In a servo saver, this hub joins the output shaft to springs that carry the steering arm. Distances run forward from the output bearing's inner ring, which the hub rests on.

- Shaft: 4 mm plain to 0.8, then a 15-tooth, 3.9 mm spline to 3.6, tapped M2.
- Screw: M2 × 5, head 3.5 × 1.3.
- Arm's bearings: bore 5.3 from 0.7 to 1.6, and bore 4.6 from 7.1 to 8.1.
- Three nested C-springs: 1.7 to 8.0, radii 3.52 to 4.61, ends 36° apart; free, their gap is 1.4 mm. They slide on from behind and press on the hub from both sides.
- Arm's lug: same gap, ±18°, from 4.95 forward, inward to radius 2.5. Opposite it, a stud of ±40°, radius 2.5 to 3.4.
- Arm travel: ±30°, ended here.
- Torque: 0.2 N m often; 0.67 in a crash, of which the springs take 0.23.
- 1,500 a year.

Spline, lug, notches and journals in one small piece suit moulding, in glass-filled nylon. The journals are then turned to 4.57 and 5.27 mm, for 0.03 mm of play in the arm, and the screw's well is drilled out.

The body's 3.5 mm radius just fits inside the springs. A lug of ±18° fills the rear half of their gap and stops 0.15 mm short of the arm's lug. It begins as a wedge 0.8 mm wide, which enters the free gap of 1.4 mm and spreads the springs as they slide on.

Two notches in the front half, ±48° for the arm's lug and ±70° for the stud, both end the travel at 30°. Together they offer about 4 mm² of stop. In a crash that bears (0.67 - 0.23) N m / 3 mm / 4 mm² = 37 MPa.

The screw's head pulls on a 1.4 mm web in front of the spline and leaves 3.6 mm of thread in the shaft.

The part in FreeCAD (millimetres):

```python
"""Saver hub. . The origin is at the springs' rear edge."""

import math
import FreeCAD as App
import Part
from FreeCAD import Vector

LEAD_IN = 0.1
END_PLAY = 0.05
RUNNING_PLAY = 0.03
LIGHT_PRESS = 0.01
TOP_BEARING = (4, 7, 2.5)  # MR74ZZ: bore, outside, width
TOP_BEARING_AT = 4.9
SPLINE_D, SPLINE_TEETH, SPLINE_AT, SPLINE_TOP = 3.9, 15, 8.2, 11  # 15T micro servo spline
FLUTE_D, FLUTE_DEPTH = 1, 0.18
SAVER_R = 6.1
ARM_AT = 8.7
CAP_SEAT = 0.3
SAVER_PLAY = 0.1  # at each end of hub and springs, and round the lugs
FRONT_BORE, FRONT_BORE_L, REAR_BORE = 4.6, 1, 5.3  # the arm's bearings, finished after moulding: 0.04 mm of lost motion at the link
HUB_R, HUB_EDGE, HUB_WEB, HUB_WELL, SCREW_CLEARANCE = 3.5, 0.3, 1.4, 3.6, 2.2
LUG_R = 4.6
LUG_ANGLE = 18
LUG_H = 3.1
WEDGE_TIP, WEDGE_H = 0.8, 1.8  # the hub's lug begins as a wedge, which spreads the free springs from their gap of 1.4
SAVE, STUD_ANGLE, STOP_IN_R = 30, 40, 2.5
SPRING_W = 6.3
SPRING_AT = ARM_AT + CAP_SEAT + SAVER_PLAY
HUB_AT = TOP_BEARING_AT + TOP_BEARING[2]
HUB_H, HUB_FLOOR = SPRING_W - FRONT_BORE_L, SPLINE_TOP + HUB_WEB - SPRING_AT


def polar(r, angle):
    return Vector(r * math.cos(math.radians(angle)), r * math.sin(math.radians(angle)), 0)


def cylinder(r, bottom, top):
    return Part.makeCylinder(r, top - bottom, Vector(0, 0, bottom))


def edges_at(part, z):
    return [e for e in part.Edges if abs(e.BoundBox.ZMin - z) < 1e-3 and abs(e.BoundBox.ZMax - z) < 1e-3]


def spline(bottom, top, play=0):
    solid = cylinder(SPLINE_D / 2 + play, bottom, top)
    for i in range(SPLINE_TEETH):
        flute = cylinder(FLUTE_D / 2 - play, bottom, top)
        flute.translate(polar(SPLINE_D / 2 - FLUTE_DEPTH + FLUTE_D / 2, i * 360 / SPLINE_TEETH))
        solid = solid.cut(flute)
    return solid


def sector(inner, outer, middle, half):
    """Part of a ring, `half` degrees to each side of the direction `middle`."""
    a, b, c = [polar(inner, middle + k * half) for k in (-1, 0, 1)]
    d, e, f = [polar(outer, middle + k * half) for k in (-1, 0, 1)]
    return Part.Face(Part.Wire([
        Part.Arc(a, b, c).toShape(),
        Part.makeLine(c, f),
        Part.Arc(f, e, d).toShape(),
        Part.makeLine(d, a),
    ]))


notch_r = STOP_IN_R - SAVER_PLAY
lug = sector(STOP_IN_R, LUG_R, 90, LUG_ANGLE).extrude(Vector(0, 0, LUG_H))
half = LUG_R * math.sin(math.radians(LUG_ANGLE)) + LEAD_IN
points = [(WEDGE_TIP / 2, 0), (half, WEDGE_H), (half, LUG_H), (-half, LUG_H), (-half, WEDGE_H), (-WEDGE_TIP / 2, 0)]
wedge = Part.Face(Part.makePolygon([Vector(x, -SAVER_R, z) for x, z in points + points[:1]]))
lug = lug.common(wedge.extrude(Vector(0, 2 * SAVER_R, 0)))

hub = cylinder(HUB_R, 0, HUB_H)
hub = hub.makeChamfer(HUB_EDGE, edges_at(hub, 0))
hub = hub.fuse(lug)
# the notches that end the arm's travel
for middle, angle in ((90, LUG_ANGLE), (270, STUD_ANGLE)):
    notch = sector(notch_r, LUG_R, middle, angle + SAVE)
    notch.translate(Vector(0, 0, LUG_H))
    hub = hub.cut(notch.extrude(Vector(0, 0, HUB_H)))
front = cylinder((FRONT_BORE - RUNNING_PLAY) / 2, 0, SPRING_W)
front = front.makeChamfer(LEAD_IN, edges_at(front, SPRING_W))
rear = cylinder((REAR_BORE - RUNNING_PLAY) / 2, HUB_AT - SPRING_AT, 0)
rear = rear.makeChamfer(LEAD_IN, edges_at(rear, HUB_AT - SPRING_AT))
hub = hub.fuse(front).fuse(rear).removeSplitter()
# the well for the screw's head
hub = hub.cut(cylinder(HUB_WELL / 2, HUB_FLOOR, SPRING_W))
# 15T spline, 3.9 mm: a push fit
hub = hub.cut(spline(SPLINE_AT - SPRING_AT, SPLINE_TOP - SPRING_AT, -LIGHT_PRESS / 2))
hub = hub.cut(cylinder(TOP_BEARING[0] / 2 + END_PLAY, HUB_AT - SPRING_AT, SPLINE_AT + LEAD_IN - SPRING_AT))
hub = hub.cut(cylinder(SCREW_CLEARANCE / 2, HUB_AT - SPRING_AT, SPRING_W))

result = hub.removeSplitter()
Part.show(result)
```
